A robot's base is open underneath for its motor and circuit board, and needs a removable cover against dust, 150 a year, that carries no load. The cover lies in a recess 4.5 mm deep in the mounting face, which is bolted flat on to a steel plate, so nothing may stand proud of it; from the base axis the recess is a disc of 120 mm radius that runs into a tail 164 mm wide, ending 176 mm behind, and its ledge is 10 mm wide all round. M3 threads lie on a 115 mm radius every 40° from -120° to +120° off the front, and at 125 mm behind, 77 mm to either side, and 171 mm behind, 40 mm to either side, under a 1 mm gasket squeezed to 0.8 mm.

Depth is the tight size. Gasket, sheet and a low button head add up to 0.8 + 1.5 + 1.65 = 3.95 mm, which leaves 0.55 mm below the mounting face. A normal socket head, 3 mm high, would stand out and rock the robot.

So the cover is a flat 1.5 mm sheet of 5052, laser-cut with no bends and no tooling. Its outline follows the recess with 0.4 mm of play all round, about 295 x 239 mm, so it drops in even after painting.

Thin sheet lifts between its screws. All eleven threads are used, through 3.4 mm holes, and no two neighbours are more than 80 mm apart.

The model, in CadQuery:

```python
"""Bottom cover."""

import math
import cadquery as cq

CLEAR = {3: 3.4, 4: 4.5, 5: 5.5, 6: 6.6, 8: 9, 10: 11, 12: 13.5}


def polar(r, degrees, x=0, y=0):
    return x + r * math.cos(math.radians(degrees)), y + r * math.sin(math.radians(degrees))


def outline(circles):
    """A closed wire of arcs and their tangents, anticlockwise round circles (x, y, r); a negative r is a hollow."""
    pairs = list(zip(circles, circles[1:] + circles[:1]))
    normals = [math.degrees(math.atan2(b[1] - a[1], b[0] - a[0]) - math.acos((a[2] - b[2]) / math.dist(a[:2], b[:2]))) for a, b in pairs]
    x, y, r = circles[0]
    wire = cq.Workplane("XY").moveTo(*polar(r, normals[-1], x, y))
    for k, ((x, y, r), (x2, y2, r2)) in enumerate(pairs):
        sweep = (normals[k] - normals[k - 1]) % 360 - (360 if r < 0 else 0)
        wire = wire.threePointArc(polar(r, normals[k - 1] + sweep / 2, x, y), polar(r, normals[k], x, y))
        wire = wire.lineTo(*polar(r2, normals[k], x2, y2))
    return wire.close()


# a flat cover on a gasket, held by M3 screws
BOTTOM_WINDOW = [(0, 0, 110), (-100, 92, -20), (-154, 60, 12), (-154, -60, 12), (-100, -92, -20)]
LEDGE_W = 10
BOTTOM_SCREWS = [*(polar(115, a) for a in range(-120, 121, 40)), *((x, side * y) for x, y in ((-125, 77), (-171, 40)) for side in (1, -1))]
BOTTOM_SHAPE = [(x, y, r + LEDGE_W - 0.4) for x, y, r in BOTTOM_WINDOW]
BOTTOM_THICK = 1.5

result = (
    outline(BOTTOM_SHAPE)
    .pushPoints(BOTTOM_SCREWS)
    .circle(CLEAR[3] / 2)
    .extrude(BOTTOM_THICK)
)
```
